- Carries one phase, 630 A at 400 V, from a switchboard's main bar to the head of its upright bar. 800 a year.
- Datum: the bolt on the main bar, and the top of the spacer under it.
- The second bolt, on the upright bar's head, lies 348 to the rear and 86.8 to the left. Both seats are at the same height, and both bolts are M12.
- On the way it crosses three other main bars, whose tops lie 15 below the seats. At least 9 in air is needed.
- An insulating comb guides it sideways in a groove 40.6 wide at its top and 40.25 at its floor, from 279 to 293 behind the datum.
- The next phase's link runs parallel, 58 away between centre lines. The fault current is 105 kA peak.
- The next phase's upright bar stands to the right of the link's rear end, from 318 to 378 behind the datum. Its left face is 55.8 to the left of the datum, and bends over to the right with an outer radius of 15, up to the height of the seats. Its edges are rounded by 2.
- The copper bars that it joins have 360 mm² each. The shop's tinning bath is 1.2 m long.

Both seats are level, so a straight flat bar laid at a slant is enough: sawn from copper flat, chamfered along its edges, drilled and tinned, with no bends. Tin keeps the joints from oxidising.

The bolts are √(348² + 86.8²) = 358.7 apart. With 20 beyond each hole, the link is 398.7 long. The holes are 13.5 for M12.

A width of 40 runs in the comb's groove with 0.3 of play just above its lower chamfers and 0.5 just below its upper ones. At 10 thick, with its long edges chamfered, the section is 392 mm², more than the bars it joins, and it carries 630/392 = 1.6 A/mm². Lying flat, it keeps the full 15 of air over the other phases.

Beside the next phase's upright bar a link with sharp edges falls short. Its lower right edge lies 17.9 across and 15 up from the axis of that bar's bend, which leaves √(17.9² + 15²) - 15 = 8.4, or about 8.5 with the bar's rounded edge, where 9 is needed. So all four of the link's long edges have a chamfer of 2 x 45°, which opens the gap to 9.8 whichever way the bar is laid.

In a fault, the neighbouring link pushes it sideways. From the first bolt to the comb it spans 288, so the force is at most 0.2 x 105² x 288/58 = 10.9 kN. Taken as free to turn at both ends, it sees 10,900 x 288/8/(10 x 40²/6) = 147 MPa, or 156 MPa with the four chamfers, which half-hard copper bears.

The model, in CadQuery:

```python
"""Long bus link."""

import math
import cadquery as cq

BAR_WIDE = 60
BAR_HOLE = 13.5
BAR_END_HOLES = (20, 60)  # from a bar's end to its holes; this link uses only the first
MAIN_Y = (150, 230, 310, 390)
NARROW_BAR = 40
LINK_THICK = 10
LINK_CHAMFER = 2  # on all four long edges, for air to the next phase's upright bar whichever way the link is laid
RISER_Y = 468
RISER_MIDDLE = RISER_Y + BAR_WIDE / 2
LINK_SKEW = 14  # degrees; the links pass beside the bolts that join the main bars to those of the next cabinet on the left

phase = 0

reach, end = (RISER_MIDDLE - MAIN_Y[phase]) / math.cos(math.radians(LINK_SKEW)), BAR_END_HOLES[0]

result = (
    cq.Workplane("XY")
    .center(0, reach / 2)
    .rect(NARROW_BAR, reach + 2 * end)
    .pushPoints([(0, -reach / 2), (0, reach / 2)])
    .circle(BAR_HOLE / 2)
    .extrude(LINK_THICK)
    .edges("|Y")
    .chamfer(LINK_CHAMFER)
)
```
